This housing joins flange, stator and rear shield of a servo motor. Datum: axis and front face; z rearward, y up.
- Front spigot: 55.97 mm, 5.5 deep; rear cover meets z 84. Both ends take four M3 screws at x ±27, y ±16.
- Stator iron: 55.97 mm, z 18.4 to 66, stopped there; resin behind it 54.4 mm to z 75, with 5.9 mm keys at radius 24.9, at 0, 180, 240°.
- Rear shield: 55.97 mm, seated at z 80; M3 screws at radius 22.5, at 20, 160, 270°. M3 earth screw: radius 20.5, -40°.
- Power socket: flat 29.85 above axis, centred z 72.2; 12 x 12.6 skirt; M3 posts at x 12, z 68.2 and x -12, z 76.2.
- M5 mounting screws on a 70 circle, heads 8.5 mm, pass at the corners.
- 5 N m; -20 to 107 °C; 20,000 a year.

The bolt heads and the stator leave little between them, and the section is the same all along, so I extrude it in 6063-T6. Corner reliefs of R5.5 clear the 8.5 mm heads and leave 1.4 mm of wall beside the stator.

That is too thin for a shrink fit that must still grip at 107 °C. I bore 56 mm, a slip fit for an epoxy bond, which 5 N m loads with only 0.02 MPa. At z 66 the bore steps down to 54.5 mm, and that shoulder stops the iron. Three 6 mm flutes take the resin's keys and fix its angle.

The profile carries four inner ribs. Boring removes them except for 4.5 mm in front of the shield's seat, where they become the lugs for its three screws and the earth screw. All round seats are cut in one chucking, so they share an axis. The socket's window is 12.4 x 13 mm, 0.4 mm larger than the skirt each way.

CAD program (FreeCAD, mm):

```python
"""Body."""

import math

import FreeCAD as App
import Part
from FreeCAD import Vector

M3 = (3, 0.5)
FLANGE_T = 6
TIE_PITCH = (54, 32)
LEAD = 0.5
BODY_W, BODY_L, BODY_EDGE_R = 59.7, 84, 1.2
BODY_FLAT, CORNER_RELIEF_R = 38.4, 5.5              # the reliefs clear the M5 mounting bolts
BODY_TOP = BODY_W / 2
BODY_BORE, WIRING_BORE, RAW_BORE, SHIELD_SEAT_L = 56, 54.5, 53.5, 4     # RAW_BORE: as extruded
FLUTE_D, FLUTE_R, FLUTE_ANGLES = 6, 24.9, (0, 180, 240)             # they key the potted stator, one way only
LUG_W, LUG_AT = 6, 81.5                             # four extruded ribs, left standing behind the stator
SHIELD_SCREW_R, SHIELD_SCREW_ANGLES = 22.5, (20, 160, 270)          # uneven, so that the shield fits one way
EARTH_R, EARTH_ANGLE = 20.5, -40
TIE_THREAD_L, TIE_DRILL_L = 9, 11.5
WINDOW, WINDOW_R = (12.4, 13), 2.2                  # under the power socket
SHEET, LAYERS, STACK_AT = 0.35, 136, 24.4
STACK = SHEET * LAYERS
STACK_END = STACK_AT + STACK
POWER_AT = 78.2
POST_SPOT = (-4, 12)

ORIGIN, X, Z = Vector(0, 0, 0), Vector(1, 0, 0), Vector(0, 0, 1)


def polar(r, angle):
    return r * math.cos(math.radians(angle)), r * math.sin(math.radians(angle))


def slope(height, angle):
    return height * math.tan(math.radians(angle))


def corners(pitch):
    return [(i * pitch[0] / 2, j * pitch[1] / 2) for i, j in ((1, 1), (-1, 1), (-1, -1), (1, -1))]


TIE_SPOTS = corners(TIE_PITCH)
FLUTE_SPOTS = [polar(FLUTE_R, a) for a in FLUTE_ANGLES]
SHIELD_SCREW_SPOTS = [polar(SHIELD_SCREW_R, a) for a in SHIELD_SCREW_ANGLES]
EARTH_SPOT = polar(EARTH_R, EARTH_ANGLE)
POST_SPOTS = [POST_SPOT, (-POST_SPOT[0], -POST_SPOT[1])]


def half_section(*points):
    """(radius, z) points as a face to revolve about z."""
    outline = [Vector(r, 0, z) for r, z in points]
    return Part.Face(Part.makePolygon(outline + outline[:1]))


def blind_thread(d, pitch, thread_l, drill_l):
    """A tapped blind hole from z = 0 down, with its 140 degree drill point."""
    core = (d - pitch) / 2
    section = half_section((0, 0), (d / 2, 0), (d / 2, -thread_l), (core, -thread_l), (core, -drill_l), (0, -drill_l - slope(core, 20)))
    return section.revolve(ORIGIN, Z, 360)


def body_blank():
    """The square with relieved corners."""
    wide = Part.makeBox(BODY_W, BODY_FLAT, BODY_L, Vector(-BODY_W / 2, -BODY_FLAT / 2, 0))
    tall = Part.makeBox(BODY_FLAT, BODY_W, BODY_L, Vector(-BODY_FLAT / 2, -BODY_W / 2, 0))
    blank = wide.fuse(tall).removeSplitter()

    def upright(outer):
        return [e for e in blank.Edges if e.BoundBox.ZLength > BODY_L / 2
                and (max(abs(e.CenterOfMass.x), abs(e.CenterOfMass.y)) > BODY_TOP - 0.01) == outer]

    blank = blank.makeFillet(CORNER_RELIEF_R, upright(False))
    return blank.makeFillet(BODY_EDGE_R, upright(True))


def body_void():
    """The bore as extruded, with three ribs for the rear shield's screws and one for the earth."""
    ribs = []
    h = LUG_W / 2
    for r, a in (*[(SHIELD_SCREW_R, a) for a in SHIELD_SCREW_ANGLES], (EARTH_R, EARTH_ANGLE)):
        end = r + 2 * LUG_W
        sides = Part.makePolygon([Vector(r, h, 0), Vector(end, h, 0), Vector(end, -h, 0), Vector(r, -h, 0)])
        nose = Part.Arc(Vector(r, -h, 0), Vector(r - h, 0, 0), Vector(r, h, 0)).toShape()
        rib = Part.Face(Part.Wire(sides.Edges + [nose])).extrude(Vector(0, 0, BODY_L))
        ribs.append(rib.rotated(ORIGIN, Z, a))
    void = Part.makeCylinder(RAW_BORE / 2, BODY_L).cut(ribs)
    sharp = [e for e in void.Edges if e.BoundBox.ZLength > BODY_L / 2
             and math.hypot(e.CenterOfMass.x, e.CenterOfMass.y) > RAW_BORE / 2 - 0.01
             and abs(e.CenterOfMass.y) > 0.01]
    return void.makeFillet(1, sharp)


bore, wiring, step, lugs, seat = BODY_BORE / 2, WIRING_BORE / 2, STACK_END - FLANGE_T, LUG_AT - FLANGE_T, BODY_L - SHIELD_SEAT_L
top = Vector(0, BODY_TOP, POWER_AT - FLANGE_T)

body = body_blank().cut(body_void())
section = half_section((0, 0), (bore + LEAD, 0), (bore, 2 * LEAD), (bore, step), (wiring, step), (wiring, lugs), (0, lugs))
body = body.cut(section.revolve(ORIGIN, Z, 360))
section = half_section((0, seat), (bore, seat), (bore, BODY_L - 0.3), (bore + 0.3, BODY_L), (0, BODY_L))
body = body.cut(section.revolve(ORIGIN, Z, 360))

body = body.cut([Part.makeCylinder(M3[0] / 2, seat - lugs, Vector(x, y, lugs)) for x, y in SHIELD_SCREW_SPOTS + [EARTH_SPOT]])
body = body.cut([Part.makeCylinder(FLUTE_D / 2, seat - step, Vector(x, y, step)) for x, y in FLUTE_SPOTS])

thread = blind_thread(*M3, TIE_THREAD_L, TIE_DRILL_L)
upturned = thread.rotated(ORIGIN, X, 180)
body = body.cut([thread.translated(Vector(x, y, BODY_L)) for x, y in TIE_SPOTS])
body = body.cut([upturned.translated(Vector(x, y, 0)) for x, y in TIE_SPOTS])

window = Part.makeBox(WINDOW[1], 10, WINDOW[0], top - Vector(WINDOW[1] / 2, 10, WINDOW[0] / 2))
window = window.makeFillet(WINDOW_R, [e for e in window.Edges if e.BoundBox.YLength > 5])
body = body.cut(window)
body = body.cut([Part.makeCylinder(M3[0] / 2, 10, top + Vector(x, 0, z), Vector(0, -1, 0)) for z, x in POST_SPOTS])

result = body.removeSplitter()
Part.show(result)
```
